On each side of a small tracked harvester, one member has to carry four road wheels on 25 mm stub axles, 246 mm apart, and tie them to the frame. Measured rearward from the front wheel's axis, two 50 mm wide cross members sit at 186 and 776 with their undersides 38 mm above the wheel axes, posts 60 mm long stand on top at -14 and 616, and the drive axle's plate reaches forward to 876 below the level of those undersides and to 811 above it; the cross members' ends lie 20 mm inboard of the wheel hubs and 65 mm inboard of the track's centre line, and the track's inner face runs 75 mm below the axes, then climbs at 46 degrees ahead of the front wheel and at 12 degrees behind the rear one. Crossing a bund can put 3.5 kN on any one wheel, in mud and water, and we need 800 a year.

The wheels hang to one side, so the beam is twisted as well as bent, and a closed box suits that best. I use 60 x 40 x 3 tube in S355, sawn to 930 mm and drilled, which needs no tooling.

The front wheel overhangs its cross member by 186 mm. That gives 3,500 x 186 / 8,460 = 77 MPa there. The wheel is 85 mm from the beam's middle, so the twist adds at most 3,500 x 85 / (2 x 37 x 57 x 3) = 24 MPa of shear.

The 60 mm height fills the space from the cross members down to 22 mm below the wheel axes, which leaves 53 mm above the track for mud, narrowing to 21 mm at the beam's front end and 25 mm at its rear, where the track climbs. The four 25 mm holes therefore lie 8 mm below mid-height. They pass through both side walls, so each stub axle is welded at two places 40 mm apart and its bending moment does not fall on one 3 mm wall.

CAD program (build123d, mm):

```python
"""Roller beam. x runs rearward from a point 476 mm behind the front wheel's axis, z up from the beam's mid-height, 8 mm above the wheel axes."""

import math
from functools import cache
from build123d import *

CUT = Mode.SUBTRACT
TRACK_T = 22
LUG_H = 45
WHEEL_R = 75
ROAD_WHEELS = [(-476 + 246 * k, LUG_H + TRACK_T + WHEEL_R) for k in range(4)]
STUB_D = 25
BEAM_W = 40
BEAM_H = 60
BEAM_WALL = 3
BEAM_Z = 150
BEAM_X = (-530, 400)


def edges_through(points, closed=False):
    """Lines through the points, with an arc at each point that has a radius."""
    flat, corners = [Vector(*p[:2]) for p in points], []
    for k, p in enumerate(points):
        if len(p) < 3 or not closed and k in (0, len(points) - 1):
            corners.append([flat[k]])
            continue
        a, b = (flat[k - 1] - flat[k]).normalized(), (flat[(k + 1) % len(flat)] - flat[k]).normalized()
        half = math.acos(a.dot(b)) / 2
        run = p[2] / math.tan(half)
        corners.append([flat[k] + a * run, flat[k] + (a + b).normalized() * (p[2] / math.sin(half) - p[2]), flat[k] + b * run])
    edges = []
    for this, following in zip(corners, corners[1:] + [corners[0] if closed else None]):
        edges += [Edge.make_three_point_arc(*this)] if len(this) == 3 else []
        edges += [Edge.make_line(this[-1], following[0])] if following and (following[0] - this[-1]).length > 1e-6 else []
    return edges


def face_of(edges):
    face = Face(Wire(edges))
    return face if face.normal_at().Z > 0 else -face


def poly(*points):
    return face_of(edges_through(points, True))


def rect(x0, x1, y0, y1, r=0):
    return poly(*[(x, y, r) if r else (x, y) for x, y in ((x0, y0), (x1, y0), (x1, y1), (x0, y1))])


def disc(d, at=(0, 0)):
    return Pos(*at) * Face(Wire.make_circle(d / 2))


def discs(d, spots):
    return [disc(d, at) for at in spots]


def layer(plane, sketch, start, end, mode=Mode.ADD):
    """Extrudes a sketch, or a list of them, from start to end along the plane's normal."""
    faces = [plane.offset(start) * face for one in (sketch if isinstance(sketch, list) else [sketch]) for face in one.faces()]
    extrude(faces, amount=end - start, dir=plane.z_dir, mode=mode)


def across(sketch, y0, y1, mode=Mode.ADD):
    layer(Plane.XZ, sketch, -y1, -y0, mode)


def along(sketch, x0, x1, mode=Mode.ADD):
    layer(Plane.YZ, sketch, x0, x1, mode)


def box_section(w, h, wall):
    return rect(-w / 2, w / 2, -h / 2, h / 2, 2 * wall) - rect(wall - w / 2, w / 2 - wall, wall - h / 2, h / 2 - wall, wall)


@cache
def make_roller_beam():
    with BuildPart() as beam:
        along(box_section(BEAM_W, BEAM_H, BEAM_WALL), *BEAM_X)
        across(discs(STUB_D, [(x, z - BEAM_Z) for x, z in ROAD_WHEELS]), -BEAM_W, BEAM_W, CUT)
    return beam.part


result = make_roller_beam()
```
